A coloured disc is to hide the three screws in the end cap of a robot arm's large joints. It is the part guests see most, so it wants a clean, glossy face without any fastening.

It lies in a round recess of the plastic cap, 84.3 mm across and 1 mm deep, with a flat floor. The screws' wells open in that floor, 5.7 mm wide; the heads lie well below it. At one place on the edge, a notch 6 mm wide runs under the disc for a screwdriver. Technicians lift the disc perhaps once a year and put it back. It gets splashed with tea and is wiped daily, and carries nothing but a thumb's push. Yearly need: 2,000.

Nothing pulls at this disc, so tape on its flat back is enough to hold it. Tape also peels off for service and leaves the front face whole.

I mould it in PC-ABS, dyed through, so that scratches from wiping don't show another colour. It is 84 mm across, which leaves 0.15 mm all round in the recess: a fine, even line. The edge is 1.2 mm thick and lies on 0.1 mm of tape, and so stands 0.3 mm proud of the cap; a disc that sat lower would hold a ring of tea.

The face rises in a shallow arc to 2.4 mm at the middle. Water runs off the crown, and it hides small sink marks and waviness that a flat glossy face would show. The back stays plain and flat across the wells, which gives the tape the most area. The edge slopes by 0.02 mm to leave the mould.

The part in CadQuery (millimetres):

```python
"""Cap disc 25."""

import math
import cadquery as cq

DISC_SINK = 1
DISC_CROWN = 1.2

disc_r = 42

edge_r = disc_r - 0.02
edge_z = DISC_SINK + 0.2
top_z = edge_z + DISC_CROWN

# the crown is a spherical cap, level at the axis
crown_r = (edge_r**2 + DISC_CROWN**2) / (2 * DISC_CROWN)
half_angle = math.asin(edge_r / crown_r) / 2
crown_mid = (crown_r * math.sin(half_angle), top_z - crown_r * (1 - math.cos(half_angle)))

result = (
    cq.Workplane("XZ")
    .moveTo(0, top_z)
    .threePointArc(crown_mid, (edge_r, edge_z))
    .lineTo(disc_r, 0)
    .lineTo(0, 0)
    .close()
    .revolve(360, (0, 0, 0), (0, 1, 0))
)
```
